Background: a motor charges a breaker's closing springs through two worm stages. This gear sits on the shaft between them and passes the drive up to a parallel shaft at equal speed.
- Shaft: 13.98 mm across, and it may be cross-drilled. The gear must not slip or creep along it.
- Mating gear: 21 teeth, module 1.5, 20° pressure angle, face 10 mm wide. Its axis is 31.5 mm above, and its face starts 17 mm behind the front bearing block.
- Room along the shaft: from that block to a worm wheel's hub 37 mm behind it.
- Load: the springs need 41 N m at a camshaft geared down 42.7 times from here. At an estimated 70% efficiency that makes 41/42.7/0.7 = 1.4 N m, at 167 rpm.
- Life: 20,000 charges of 8 s, greased.
- Volume: 1,500 a year.

Equal speed at 31.5 mm between centres means 21 teeth of module 1.5, like the mating gear's. The tooth load is small, 1.4 N m/15.75 mm = 89 N, so C45 serves. The gear is turned, hobbed and hardened, because the teeth make over 400,000 turns in their life.

The teeth are 10 mm wide to match their partner. Each is 0.1 mm thinner than half the pitch, for backlash.

A hub 22 mm across runs 8 mm back from the teeth and carries a 3 mm cross hole for a spring pin. Drilled through the toothed part, that hole would break into the flanks. The hub is well below the 27.75 mm root circle, so the hob can run out over it, and it ends 2 mm short of the worm wheel's hub. The pin hole is drilled before hardening, while the steel is still soft. The bore is honed to 14 mm afterwards, because hardening can shift it by as much as its 0.02 mm of clearance on the shaft.

The part in build123d (millimetres):

```python
"""Spur gear. z runs to the back along its axis, from the front of the teeth, 17 mm behind the front bearing block."""

import math
from build123d import *

ORIGIN = (0, 0)


def polar(centre, radius, angle):
    return (centre[0] + radius * math.cos(math.radians(angle)), centre[1] + radius * math.sin(math.radians(angle)))


EDGE = 0.4
HUB_ROOT = 1
MOTOR = (78, 37)
LOWER_Z = 59
GEAR_SEAT = 14
GEAR_HUB = 22
FIRST = dict(module=1, starts=2, teeth=30, helix=8.4, centres=LOWER_Z - MOTOR[1], worm=20, wheel=8, pin=3)
MODULE = 1.5
SPUR_TEETH = 21
BACKLASH = 0.1
SPUR_WIDE = 10
SPUR_PIN = 14


def outline(*corners):
    """A face through corners (x, y) or (x, y, radius)."""
    ends = []
    for k, corner in enumerate(corners):
        here = Vector(*corner[:2])
        a, b = ((Vector(*corners[j % len(corners)][:2]) - here).normalized() for j in (k - 1, k + 1))
        if len(corner) == 2:
            ends.append([here])
        else:
            half, r = math.radians(a.get_angle(b)) / 2, corner[2]
            ends.append([here + a * (r / math.tan(half)), here + (a + b).normalized() * (r / math.sin(half) - r), here + b * (r / math.tan(half))])
    with BuildSketch(mode=Mode.PRIVATE) as sketch:
        with BuildLine():
            for before, end in zip(ends[-1:] + ends, ends):
                if (before[-1] - end[0]).length > 1e-6:
                    Line(before[-1], end[0])
                if len(end) == 3:
                    ThreePointArc(*end)
        make_face()
    return sketch.sketch


def discs(d, *places):
    with BuildSketch(mode=Mode.PRIVATE) as sketch:
        with Locations(*(places or [ORIGIN])):
            Circle(d / 2)
    return sketch.sketch


def gear_face(module, teeth):
    """Involute teeth of 20 degrees, one of them along x."""
    pitch, pressure = module * teeth / 2, math.radians(20)
    base, root, tip = pitch * math.cos(pressure), pitch - 1.25 * module, pitch + module
    radii = [max(base, root) + (tip - max(base, root)) * k / 4 for k in range(5)]
    halves = [math.degrees(math.pi / 2 / teeth - BACKLASH / 2 / pitch + math.tan(pressure) - pressure - math.tan(math.acos(base / r)) + math.acos(base / r)) for r in radii]
    with BuildSketch(mode=Mode.PRIVATE) as sketch:
        with BuildLine():
            for k in range(teeth):
                at, step = 360 * k / teeth, 360 / teeth
                for side in (-1, 1):
                    Spline(*[polar(ORIGIN, r, at + side * half) for r, half in zip(radii, halves)])
                    if base > root:
                        Line(polar(ORIGIN, root, at + side * halves[0]), polar(ORIGIN, base, at + side * halves[0]))
                ThreePointArc(*[polar(ORIGIN, tip, at + side * halves[-1]) for side in (-1, 0, 1)])
                ThreePointArc(*[polar(ORIGIN, root, at + a) for a in (halves[0], step / 2, step - halves[0])])
        make_face()
    return sketch.sketch


def pad(sketch, start, end, plane=Plane.XY, mode=Mode.ADD):
    extrude(plane.offset(start) * sketch, amount=end - start, dir=plane.z_dir, mode=mode)


def pocket(sketch, start=-400, end=400, plane=Plane.XY):
    pad(sketch, start, end, plane, Mode.SUBTRACT)


def across(angle):
    """A plane through the z axis that faces this way; its sketches run along z."""
    return Plane(origin=(0, 0, 0), x_dir=(0, 0, 1), z_dir=(*polar(ORIGIN, 1, angle), 0))


def cross_hole(d, z, angle=0):
    pocket(discs(d, (z, 0)), plane=across(angle))


def spin(*corners, mode=Mode.ADD):
    revolve(Plane.XZ * outline(*corners), Axis.Z, mode=mode)


def bore(d, start, end, edge=EDGE):
    """A hole along z with both mouths chamfered."""
    spin((0, start), (d / 2 + edge, start), (d / 2, start + edge), (d / 2, end - edge), (d / 2 + edge, end), (0, end), mode=Mode.SUBTRACT)


def gear_hub(d, face, end, root=HUB_ROOT):
    """A hub from a wheel's face, where it is filleted, to its chamfered end."""
    foot = [(d / 2 + 1.5 * root, face), (d / 2, face, root)] if root else [(d / 2, face)]
    step = math.copysign(EDGE, end - face)
    spin((0, face - step), (foot[0][0], face - step), *foot, (d / 2, end - step), (d / 2 - EDGE, end), (0, end))


with BuildPart() as gear:
    pad(gear_face(MODULE, SPUR_TEETH), 0, SPUR_WIDE)
    gear_hub(GEAR_HUB, SPUR_WIDE, SPUR_PIN + 4)
    bore(GEAR_SEAT, 0, SPUR_PIN + 4)
    cross_hole(FIRST["pin"], SPUR_PIN, 90)

result = gear.part
```
